- Carries thrust from the piston of an air cylinder to a tool plate; stroke 30.5 mm at up to 500 mm/s.
- Datum: the rod's end face in the tool plate. The plate has a 10.1 mm seat, 1 mm deep, and an M6 screw that enters the rod by 8.3 mm.
- The piston's front face bears at 53.95 mm. Piston and cover have 6 mm bores and stack 9.1 mm high, followed by an M6 nut 5.2 mm high. An O-ring in the piston, 6 mm inside and 1 mm thick, seals on the stud 3 to 4.4 mm behind the piston's front face. Nothing may pass 16.4 mm beyond the piston's front face.
- Bearing bore 10.01 mm; polyurethane lip seal for a 10 mm rod. With the piston retracted, the wiper's lip is 7.6 mm from the datum.
- A spanner must hold the rod just behind the plate.
- Peak axial load 1.6 kN in both directions.
- Humid factory air; 5,000 a year.

A seal runs on this surface and moisture reaches it, so the rod is stainless 303: turned, then centreless-ground and polished to 9.96 mm. That leaves 0.05 mm play in the bearing.

The piston end steps down to a 6 mm stud, 16 mm long. Its first 7.5 mm are plain, at 5.97 mm, and centre both piston and cover; the O-ring seals on them too. The remaining M6 thread passes the nut by 1.7 mm. At 4.5 N·m the nut pulls with about 3.75 kN, or 3,750/20.1 = 187 MPa in the thread. Cold-drawn bar with at least 350 MPa yield carries that.

The front end has M6 threads 11 mm deep, beyond the screw's reach. Two flats, 9 mm across, run for 6 mm: 1 mm sits in the plate and 5 mm stays free for the spanner. They end 1.6 mm before the wiper, so they never cut its lip in service. At assembly the seal must pass them, and their edges could cut it. This end comes through the bearing first, whose 0.05 mm play leaves no room for a sleeve on the rod. So a thin fitting sleeve has to stand in the seal, put in from the front, while the flats pass; it then comes off over the rod's end.

The model, in CadQuery:

```python
"""Piston rod. Yoke end at z = 0."""

import math
import cadquery as cq

STROKE = 30  # the least that it gives; ISO 21287 allows up to 1.5 more
TRAVEL = STROKE + 0.5  # from cushion to cushion
BODY_LENGTH = 69
COUNTERSINK = 0.2  # at the mouths of tapped holes
DRILL_POINT = 140
TAP_DRILL = {4: 3.3, 5: 4.2, 6: 5}
THREAD_LEAD = 0.7  # chamfer at the start of an outside thread
SEAL_LEAD = math.tan(math.radians(30))  # slope of the lead-ins that seals pass
CAP_THICK = 11.8
SPIGOT_LENGTH = 3.25  # bears in the bore on both sides of its O-ring
CAP_HEIGHT = CAP_THICK + SPIGOT_LENGTH
CUSHION_PROUD = 1  # keeps the piston this far off the spigots
ROD_D = 10
SHAFT_PLAY = 0.04  # comes off each rod
BARREL_LENGTH = BODY_LENGTH - 2 * CAP_THICK
PISTON_LENGTH = BARREL_LENGTH - TRAVEL - 2 * (SPIGOT_LENGTH + CUSHION_PROUD)
PISTON_EDGE = 0.2
YOKE_GAP = 6.4  # a pinch point as it closes, which the machine must guard
YOKE_SCREW = 6  # extra-low head M6 into the piston rod
ROD_SEAT_DEPTH = 1
PISTON_AT = BODY_LENGTH - CAP_HEIGHT - CUSHION_PROUD - PISTON_LENGTH  # retracted, from the front face
RODS_AT = -YOKE_GAP - ROD_SEAT_DEPTH
ROD_LENGTH = PISTON_AT - RODS_AT  # to the piston's shoulder
ROD_THREAD_DEPTH = 11
ROD_DRILL_DEPTH = 13
ROD_FLATS_AF = 9
ROD_FLATS_LENGTH = 6  # leaves 5 for the spanner behind the yoke
ROD_LEAD = 0.5  # lead-in at the ends that pass seal and bushes
STUD_THREAD = 6
STUD_SEAT = 7.5  # plain length that centres piston and cover
STUD_SEAT_D = STUD_THREAD - 0.03
STUD_LENGTH = 16


def point_depth(d):
    """Length of a drill's point."""
    return d / 2 / math.tan(math.radians(DRILL_POINT / 2))


def half_section(points):
    """A closed half section of (radius, z) points, to revolve about z."""
    return cq.Workplane("XZ").polyline(points).close()


def tapped_hole(thread, thread_depth, drill_depth):
    """A blind tapped hole along +z, with its countersink and drill point."""
    core = TAP_DRILL[thread]
    return half_section([
        (0, 0), (thread / 2 + COUNTERSINK, 0), (thread / 2, COUNTERSINK), (thread / 2, thread_depth), (core / 2, thread_depth),
        (core / 2, drill_depth), (0, drill_depth + point_depth(core)),
    ]).revolve(360, (0, 0), (0, 1))


r, tip = (ROD_D - SHAFT_PLAY) / 2, ROD_LENGTH + STUD_LENGTH
rod = half_section([
    (0, 0), (r - ROD_LEAD * SEAL_LEAD, 0), (r, ROD_LEAD), (r, ROD_LENGTH - PISTON_EDGE),
    (r - PISTON_EDGE, ROD_LENGTH), (STUD_SEAT_D / 2, ROD_LENGTH), (STUD_SEAT_D / 2, ROD_LENGTH + STUD_SEAT),
    (STUD_THREAD / 2, ROD_LENGTH + STUD_SEAT), (STUD_THREAD / 2, tip - THREAD_LEAD), (STUD_THREAD / 2 - THREAD_LEAD, tip), (0, tip),
]).revolve(360, (0, 0), (0, 1))
rod = rod.cut(tapped_hole(YOKE_SCREW, ROD_THREAD_DEPTH, ROD_DRILL_DEPTH))
flats = (
    cq.Workplane("XY")
    .rarray(ROD_FLATS_AF + ROD_D, 1, 2, 1)
    .rect(ROD_D, ROD_D)
    .extrude(ROD_FLATS_LENGTH)
)

result = rod.cut(flats)
```
